The nose camera of our quadcopter hangs between two upright plates, one on each flank. Design that plate so that the same piece does both sides; 6,000 a year.

Positions are x forward from the aircraft's centre and z up from the ground. The floor's top face is at z = 5 and the roof's underside at z = 30; both are 2.5 mm thick. Slots of 4.6 x 2.2 mm wait in the floor at x = 50 and 78, and in the roof at x = 42.6 and 70. The roof's front edge is at x = 79.5.

The camera's pivot is at (79, 15.5). An M2 screw enters its flank there, and its friction must hold any tilt the pilot sets. The case is 19 mm square, reaching 4 mm behind the pivot and 8 mm ahead of it.

A clamp on the floor reaches forward to x = 42.5 and up to z = 12.5, and a post above it reaches x = 39. The camera weighs 11 g. Expect knocks, and keep the plate light.

An 11 g camera loads its plates very little, so low weight and a flat profile decide. I rout the plate from 2 mm phenolic laminate. It has no countersinks or other one-sided features, so one piece serves both flanks.

Two tabs at the top and two at the bottom locate it without screws. They are 4.4 mm wide, 0.2 mm less than the slots, and stand out 2.4 mm, just short of the outer faces. Reliefs of 0.8 mm radius beside the tabs let the edges seat; they and the window corners suit a 1.5 mm cutter.

The pivot hole is 2.2 mm, with solid laminate round it for the screw to squeeze against the camera. The front edge runs out to nearly x = 95, past the camera's case, to shield it from the side. The lower rear corner is cut away to step over the clamp.

Two windows and two straight slots save weight. A curved slot lies over the pivot.

The part in CadQuery (millimetres):

```python
"""Camera plate. Drawn flat: X along the aircraft, Y its height."""

import math
import cadquery as cq

GUARD_T = 2.5
BOTTOM_T = 2.5
TOP_T = 2.5
SIDE_T = 2
LONG_POST = 25
Z_BOTTOM = GUARD_T
Z_DECK = Z_BOTTOM + BOTTOM_T
Z_TOP = Z_DECK + LONG_POST
NOSE_POST = (70, 16)
M2_CLEAR = 2.2
CORNER_R = 1.5
WINDOW_R = 0.8
RELIEF_R = 0.8
PIVOT_X = 79
PIVOT_Z = 15.5
TILT_MOST = 40
TILT_SLOT_R, TILT_SLOT_FROM = 5.6, 88
TAB_L, TOP_TABS, BOTTOM_TABS = 4.4, (42.6, NOSE_POST[0]), (50, 78)
SIDE_EDGE = [(TOP_TABS[0] - TAB_L / 2, Z_TOP, 0), (TOP_TABS[0] - TAB_L / 2, 14, 1), (44, 13, 1.5), (44.6, Z_DECK, 0), (83.3, Z_DECK, 0), (87, 13.3, 2), (93.3, 15, 1), (95, 19.5, 2),
             (88.5, 30, 18), (79.8, 32.3, 0.5), (79.8, Z_TOP, 0)]
SIDE_WINDOWS = [[(43, 20.8), (51, 18), (56, 19.3), (57.3, 14.5), (48, 14.5)], [(55.5, 7.3), (60, 11.7), (67.5, 11.7), (67.5, 7.3)]]
SIDE_SLOTS = [(64, 16.3, 8, 3), (52, 27.3, 14, 1.7)]  # x, z, length, width


def figure(corners, radius=CORNER_R):
    """A polygon with rounded corners, as a plate."""
    bends = []
    for before, corner, after in zip([corners[-1], *corners], corners, [*corners[1:], corners[0]]):
        r, at = corner[2] if len(corner) > 2 else radius, cq.Vector(*corner[:2])
        back, on = (cq.Vector(*before[:2]) - at).normalized(), (cq.Vector(*after[:2]) - at).normalized()
        half = math.acos(back.dot(on)) / 2
        middle = at + (back + on).normalized() * (r / math.sin(half) - r)
        bends.append((r, at + back * (r / math.tan(half)), middle, at + on * (r / math.tan(half))))
    outline = cq.Workplane("XY").moveTo(bends[-1][3].x, bends[-1][3].y)
    for r, start, middle, end in bends:
        outline = outline.lineTo(start.x, start.y)
        if r:
            outline = outline.threePointArc(middle, end)
    return outline.close().extrude(SIDE_T)


def around_pivot(radius, angle):
    """The point at a radius and an angle from the camera's pivot."""
    return (PIVOT_X + radius * math.cos(math.radians(angle)), PIVOT_Z + radius * math.sin(math.radians(angle)))


rear = SIDE_EDGE[0][0]
part = figure(SIDE_EDGE)
for places, edge, height in ((TOP_TABS, Z_TOP, TOP_T), (BOTTOM_TABS, Z_DECK, BOTTOM_T)):
    tabs = (
        cq.Workplane("XY")
        .pushPoints([(x, edge) for x in places])
        .rect(TAB_L, 2 * height - 0.2)
        .extrude(SIDE_T)
        .edges("|Z")
        .fillet(0.5)
    )
    roots = [x + side * (TAB_L / 2 + RELIEF_R) for x in places for side in (1, -1)]
    part = part.union(tabs).pushPoints([(x, edge) for x in roots if x > rear]).circle(RELIEF_R).cutBlind(SIDE_T)
part = part.pushPoints([(SIDE_EDGE[-1][0] - RELIEF_R, Z_TOP)]).circle(RELIEF_R).cutBlind(SIDE_T)

for window in SIDE_WINDOWS:
    part = part.cut(figure(window, WINDOW_R))
for x, z, length, width in SIDE_SLOTS:
    part = part.pushPoints([(x, z)]).slot2D(length, width).cutBlind(SIDE_T)

inner, outer = TILT_SLOT_R - M2_CLEAR / 2, TILT_SLOT_R + M2_CLEAR / 2
tilt_mid, tilt_end = TILT_SLOT_FROM + TILT_MOST / 2, TILT_SLOT_FROM + TILT_MOST
tilt_slot = (
    cq.Workplane("XY")
    .moveTo(*around_pivot(inner, TILT_SLOT_FROM))
    .threePointArc(around_pivot(inner, tilt_mid), around_pivot(inner, tilt_end))
    .tangentArcPoint(around_pivot(outer, tilt_end), relative=False)
    .threePointArc(around_pivot(outer, tilt_mid), around_pivot(outer, TILT_SLOT_FROM))
    .tangentArcPoint(around_pivot(inner, TILT_SLOT_FROM), relative=False)
    .close()
    .extrude(SIDE_T)
)
part = part.cut(tilt_slot).pushPoints([(PIVOT_X, PIVOT_Z)]).circle(M2_CLEAR / 2).cutBlind(SIDE_T)

result = part
```
